A lid closes the rear of a servo motor against hosing (IP65) and comes off for service on the encoder. It lies in a recess 3 mm deep and must not stand proud. Seen from behind, the recess is a cross 67.6 mm over the arms, which are 48.6 mm wide. From the recess floor, a 64.5 mm bore runs forward 6 mm, and four M3 threads lie at (20, 29.3) from the axis and its quarter turns, with x to the right and y up as seen from the front, the shaft's end. Four cored holes, 5.5 mm across, also open in that floor, at (-20.6, 30.3) and its quarter turns. The encoder, 36 mm across, ends 6 mm ahead of that floor. Nothing but the weather and handling loads it, at up to 110 °C; 10,000 are made each year.

The lid has to fill a cross-shaped recess and carry a round sealing spigot, so it is die-cast in A380 and turned on the joint side only. The plate is 3 mm thick at its rim and 2.5 mm in the middle, flush with the rear face, and about 0.45 mm clear of the recess walls at the joint.

The spigot is 5.5 mm long with 0.05 mm of play in the bore. Its groove leaves 1.15 mm for a 1.5 mm O-ring, a squeeze of 23%. Four countersunk M3 screws sit outside the ring, so their holes need no seal.

A flush lid held by an O-ring offers nothing to pull on. Two M3 threads at (-16, 30.6) and opposite, also outside the ring, take two of the lid's own screws, which bear on the recess floor and push it off.

CAD program (build123d, mm):

```python
"""Encoder cover. z = 0 is the joint face, which lies on the recess floor; z points forward into the motor, so x and y are as seen from the front."""

from functools import cache
from math import radians, tan
from build123d import *

FRAME = 72
HALF = FRAME / 2
REAR_L = 48
EDGE_R = 2
REAR_WALL = 26.5
REAR_ROOT_R = 4
REAR_RAMP = 7
REAR_DRAFT = 1
LEAD = 0.5  # lead-in of bores and spigots
STOCK = 0.5  # on the faces of castings that are machined
COVER_REGISTER_D = 64.5
REGISTER_L, REGISTER_WALL, REGISTER_PLAY = 5.5, 2.6, 0.05
GROOVE_DEPTH = 1.15
GROOVE_W = 2
GROOVE_AT = 1
COVER_T, COVER_WALL, COVER_RIM, COVER_PLAY, COVER_SCREW_AT = 3, 2.5, 1.5, 0.35, (20, 29.3)  # sunk in the rear face
JACK_HOLES = [(-16, 30.6), (16, -30.6)]  # M3, outside the O-ring: two of the cover's own screws press it off
M3_HOLE_D, M3_SINK_D = 3.4, 6.8
DOWN = (Align.CENTER, Align.CENTER, Align.MAX)


def four(x, y):
    """A point and its three copies, a quarter turn apart."""
    return [(x, y), (-y, x), (-x, -y), (y, -x)]


def slope(length, angle):
    return abs(length) * tan(radians(angle))


def outline(points, plane=Plane.XZ):
    """A polygon; on the XZ plane it is the half section (radius, z) of a round piece."""
    with BuildSketch(plane) as sketch:
        with BuildLine():
            Polyline(*points, close=True)
        make_face()
    return sketch.sketch


def cross(z, half, wall, root_r, edge_r=EDGE_R):
    """The body's section: a square with a recess in each corner."""
    with BuildSketch(Plane.XY.offset(z)) as sketch:
        Rectangle(2 * half, 2 * wall)
        Rectangle(2 * wall, 2 * half)
        fillet(sketch.vertices().sort_by_distance((0, 0, 0))[4:], edge_r)
        fillet([v for v in sketch.vertices() if abs(abs(v.X) - abs(v.Y)) < 0.01], root_r)
    return sketch.sketch


def register(bore, way):
    """Radius and height along a turned spigot with its O-ring groove, from the joint face to the tip."""
    r, bottom = (bore - REGISTER_PLAY) / 2, bore / 2 - GROOVE_DEPTH
    path = [(r, 0), (r, GROOVE_AT), (bottom, GROOVE_AT), (bottom, GROOVE_AT + GROOVE_W), (r, GROOVE_AT + GROOVE_W), (r, REGISTER_L - LEAD), (r - LEAD, REGISTER_L)]
    return [(x, way * z) for x, z in path]


def register_cut(bore, way, face, inner):
    """What the lathe takes from a cast joint face, its spigot and the spigot's tip."""
    beyond = way * (REGISTER_L + 2)
    path = [(FRAME, 0), *register(bore, way), (inner, way * REGISTER_L), (inner, beyond), (FRAME, beyond)]
    return outline([(r, face + z) for r, z in path])


def cast_spigot(bore, way, face):
    """The half section of a spigot as cast."""
    lean, inner = slope(REGISTER_L, 3), bore / 2 - REGISTER_WALL
    tip = face + way * (REGISTER_L + STOCK)
    outer, root = bore / 2 + STOCK, face + way * STOCK
    return outline([(inner - lean, face), (outer + lean + 0.6, face), (outer + lean + 0.6, root), (outer + lean, root + way * 0.6), (outer, tip), (inner, tip)])


def cover_section(inset):
    """Half width, recess wall and root radius of the rear face, set in from its edge."""
    inset += slope(REAR_L - REAR_RAMP, REAR_DRAFT)
    return HALF - inset, REAR_WALL - inset, REAR_ROOT_R + inset


@cache
def cast_cover():
    inner = COVER_REGISTER_D / 2 - REGISTER_WALL - slope(REGISTER_L, 3)
    with BuildPart() as cover:
        extrude(cross(STOCK, *cover_section(COVER_RIM + COVER_PLAY + 0.1), 1.5), amount=-COVER_T - STOCK, taper=2)
        fillet(cover.faces().sort_by(Axis.Z)[0].edges(), 0.4)
        revolve(cast_spigot(COVER_REGISTER_D, 1, 0), Axis.Z)
        revolve(outline([(0, STOCK), (inner, STOCK), (inner - 1, COVER_WALL - COVER_T), (0, COVER_WALL - COVER_T)]), Axis.Z, mode=Mode.SUBTRACT)
    return cover.part


with BuildPart() as cover:
    add(cast_cover())
    revolve(register_cut(COVER_REGISTER_D, 1, 0, 0), Axis.Z, mode=Mode.SUBTRACT)
    with Locations(*[Pos(x, y, -COVER_T) * Rot(180, 0, 0) for x, y in four(*COVER_SCREW_AT)]):
        CounterSinkHole(M3_HOLE_D / 2, M3_SINK_D / 2, COVER_T, 90)
    with Locations(*JACK_HOLES):
        Cylinder(3 / 2, COVER_T, align=DOWN, mode=Mode.SUBTRACT)  # M3

result = cover.part
```
